Design the tray under a gas hob's grates. It must hold half a litre of boil-over below every opening, beside burner heads at 200 °C.

Origin: the well's middle, z = 0 on its ledges; +y is the rear. The well is 705 x 550 mm with 18 mm ledges. A 3 mm sponge strip lines its wall from z = 2 to 5. Ledge screws, 4.2 mm: x = ±125 and ±342, y = ±264.5. Grate feet, 8 mm across, stand on the rim at y = ±264.5.

Burners at x = ±200, y = ±132, in the order front left, rear left, rear right, front right:
- cups: 120, 40, 62, 86 mm across
- M4 screws, evenly spaced: 6, 3, 3, 4, at radius 66, 26, 37, 49; the first at 85.3, 66.1, 73.7, 79.8° from +x
- 6 mm electrode directly behind, at radius 76.5, 29.5, 41.5, 56.5.

The tray's underside rests on the cups' stops at z = -32. Round the stops, a seal on each cup's flange presses against it, out to 7 mm beyond the electrode's centre. Cups and case scatter by about half a millimetre. Yearly need: 4,000.

Heat, acids and scouring call for vitreous enamel on steel. I draw the pan from 1 mm DC01EK in one piece, since welded corners would have to be dressed before enamelling, and pierce the holes after the draw so that they stay round and in place.

The well is 35 mm deep. Walls slope at 20 degrees, corners have a 40 mm radius and the floor blends in with 7 mm, which suits the draw and wipes clean. Round each burner the floor rises 3 mm to a flat seat. About 239,000 mm² of floor lies round the seats, so 0.7 litre collects before it reaches a hole.

The rim is 25 mm wide, enough for the grate feet and screws. Its edge turns up 4 mm, 2 mm from the wall, and squeezes the 3 mm sponge by a third. Every hole is 1.4 mm larger than what passes through it, for the enamel and the scatter.

The model, in CadQuery:

```python
"""Top pan. The brief's origin, the well's middle on its ledges, lies here at (0, 325, 191)."""

import cadquery as cq
from math import acos, cos, degrees, radians, sin, tan

T = 1  # sheet
WELL_X, WELL_FRONT, WELL_REAR = 352.5, 50, 600  # the opening that takes pan and grates
MIDDLE = (WELL_FRONT + WELL_REAR) / 2
LEDGE_Z = 191
CORNER_X, LEDGE_X, LEDGE_YS = WELL_X - 10.5, 125, (WELL_FRONT + 10.5, WELL_REAR - 10.5)
CORNER_SCREWS = [(s * CORNER_X, y) for s in (-1, 1) for y in LEDGE_YS]
LEDGE_SCREWS = [(s * LEDGE_X, y) for s in (-1, 1) for y in LEDGE_YS]
PAN_SCREWS = CORNER_SCREWS + LEDGE_SCREWS
BURNER_X, BURNER_Y = 200, 132
PAN_GAP, PAN_LIP, PAN_LIP_R, PAN_LIP_CORNER = 2, 4, 2, 6  # the rim turns up, and presses a seal against the well
PAN_W = 2 * (WELL_X - PAN_GAP)
PAN_D = WELL_REAR - WELL_FRONT - 2 * PAN_GAP
PAN_RIM, PAN_DEPTH, PAN_SLOPE, PAN_CORNER, PAN_FILLET = 25, 35, 20, 40, 7
SEAT_H, SEAT_SLOPE = 3, 25  # raised burner seats
BURNERS = {  # x, y, d, cup, screws
    "large": (-BURNER_X, MIDDLE - BURNER_Y, 140, 120, 6),
    "simmer": (-BURNER_X, MIDDLE + BURNER_Y, 46, 40, 3),
    "medium": (BURNER_X, MIDDLE + BURNER_Y, 70, 62, 3),
    "rapid": (BURNER_X, MIDDLE - BURNER_Y, 100, 86, 4),
}
LUG_OUT = 6
ELECTRODE_D = 6
SPARK_TIP = 5
SPARK_GAP = 4
ELECTRODE_SCREW = 12


def slope(angle):
    return tan(radians(angle))


def polar(r, angle):
    return r * cos(radians(angle)), r * sin(radians(angle))


def electrode_r(d):
    return d / 2 + SPARK_GAP + SPARK_TIP / 2


def lugs(d, cup, screws):
    """Screws round a cup; the first also holds the electrode, which stands behind the head."""
    r, e = cup / 2 + LUG_OUT, electrode_r(d)
    first = 90 - degrees(acos((r ** 2 + e ** 2 - ELECTRODE_SCREW ** 2) / (2 * r * e)))
    return [polar(r, first + i * 360 / screws) for i in range(screws)]


def rounded(width, depth, r):
    return cq.Sketch().rect(width, depth).vertices().fillet(r)


def rings(body, z):
    """The full circles at height z."""
    return body.edges("%CIRCLE").filter(lambda e: e.IsClosed() and abs(e.Center().z - z) < 1e-3)


def pan_form(below):
    """The room over the pan, down to its upper face (below = 0) or its underside (below = T)."""
    rim, grow = LEDGE_Z + T - below, below * slope(45 - PAN_SLOPE / 2)
    floor, inset = rim - PAN_DEPTH, T - below + (PAN_LIP + below) * slope(2)
    plane = cq.Workplane("XY", origin=(0, MIDDLE, rim))
    lip = (
        plane.placeSketch(rounded(PAN_W - 2 * inset, PAN_D - 2 * inset, PAN_LIP_CORNER - inset))
        .extrude(PAN_LIP + 5 + below, taper=-2)
        .faces("<Z").edges().fillet(PAN_LIP_R + below)
    )
    basin = plane.placeSketch(
        rounded(PAN_W - 2 * (PAN_RIM - grow), PAN_D - 2 * (PAN_RIM - grow), PAN_CORNER + grow)
    ).extrude(-PAN_DEPTH, taper=PAN_SLOPE)
    room = lip.union(basin).faces("<Z").edges().fillet(PAN_FILLET + below)
    mouth = room.faces("|Z").faces(">Z[1]").val().innerWires()[0]
    room = room.newObject(mouth.Edges()).fillet(PAN_FILLET - below)
    for x, y, d, cup, screws in BURNERS.values():
        top = electrode_r(d) + 10 - below * slope(SEAT_SLOPE / 2)
        seat = cq.Solid.makeCone(top + SEAT_H / slope(SEAT_SLOPE), top, SEAT_H, cq.Vector(x, y, floor))
        room = room.cut(cq.Workplane(obj=seat))
    room = rings(room, floor).fillet(PAN_FILLET + below)
    return rings(room, floor + SEAT_H).fillet(PAN_FILLET - below)


PAN_PLAY = 1.4  # on the diameter of each hole, for the enamel and for the scatter of the case
PAN_HOLES = [(x, y, cup + PAN_PLAY) for x, y, d, cup, screws in BURNERS.values()]
PAN_HOLES += [
    (x + u, y + v, 4 + PAN_PLAY) for x, y, d, cup, screws in BURNERS.values() for u, v in lugs(d, cup, screws)
]
PAN_HOLES += [(x, y + electrode_r(d), ELECTRODE_D + PAN_PLAY) for x, y, d, cup, screws in BURNERS.values()]
PAN_HOLES += [(x, y, 4.2 + PAN_PLAY) for x, y in PAN_SCREWS]

blank = cq.Workplane("XY").moveTo(0, MIDDLE).rect(PAN_W + 10, PAN_D + 10)
for x, y, d in PAN_HOLES:
    blank = blank.moveTo(x, y).circle(d / 2)

result = blank.extrude(LEDGE_Z + T + PAN_LIP).intersect(pan_form(T)).cut(pan_form(0))
```
